The floor track of our robot rests on two steel box tubes, 120 mm wide, 200 mm high and 8 mm in the wall, with outside corners of 16 mm radius. They lie level. I need something to close their four open ends, 600 a year. It keeps out scale and offcuts and carries no load. Bolt holes in the top of each tube let in wash water and oil, so whatever collects on the tube's floor has to run out at the end, down to a film of a millimetre or so. The beam is painted after assembly. Nothing stands close to the end faces, but keep within the tube's outline.

This is a lid with a drain, so a flat laser-cut plate does it. I take 5 mm S235, which welds to the tube without trouble.

The plate is 116 x 196 mm with 14 mm corners. That leaves a 2 mm step all round on the tube's end face, where the weld can lie without standing out past the tube. The plate still overlaps the 8 mm wall by 6 mm.

The drain is a slot of 60 x 12 mm, cut in the same pass. Its lower edge lies 1 mm above the tube's inner floor, so no more than a millimetre of liquid stays behind, and the seam below it isn't broken. At 12 mm high it won't clog with a few flakes of scale, yet larger offcuts stay out. The slot must be at the bottom when the cap is welded on.

The model, in build123d:

```python
"""Tube cap."""

from build123d import *

TUBE_W = 120
TUBE_Z = (70, 270)
TUBE_WALL = 8
TUBE_R = 16
TUBE_CAP_T, DRAIN = 5, (60, 12)
AXES = {"X": Vector(1, 0, 0), "Y": Vector(0, 1, 0), "Z": Vector(0, 0, 1)}


def across(axis, level):
    return {"X": Plane.YZ.offset(level), "Y": Plane.XZ.offset(-level), "Z": Plane.XY.offset(level)}[axis]


def rect(w, h, *spots, r=0, turn=0):
    with BuildSketch(mode=Mode.PRIVATE) as s, Locations(*(spots or [(0, 0)])):
        RectangleRounded(w, h, r, rotation=turn) if r else Rectangle(w, h, rotation=turn)
    return s.sketch


def pad(axis, sketch, a, b, mode=Mode.ADD):
    """Extrudes a sketch along an axis from level a to level b."""
    return extrude(across(axis, min(a, b)) * sketch, amount=abs(b - a), dir=AXES[axis], mode=mode)


height = TUBE_Z[1] - TUBE_Z[0]
with BuildPart() as p:
    pad("Z", rect(TUBE_W - 4, height - 4, r=TUBE_R - 2) - rect(*DRAIN, (0, TUBE_WALL + (DRAIN[1] - height) / 2 + 1), r=4), 0, TUBE_CAP_T)

result = p.part
```
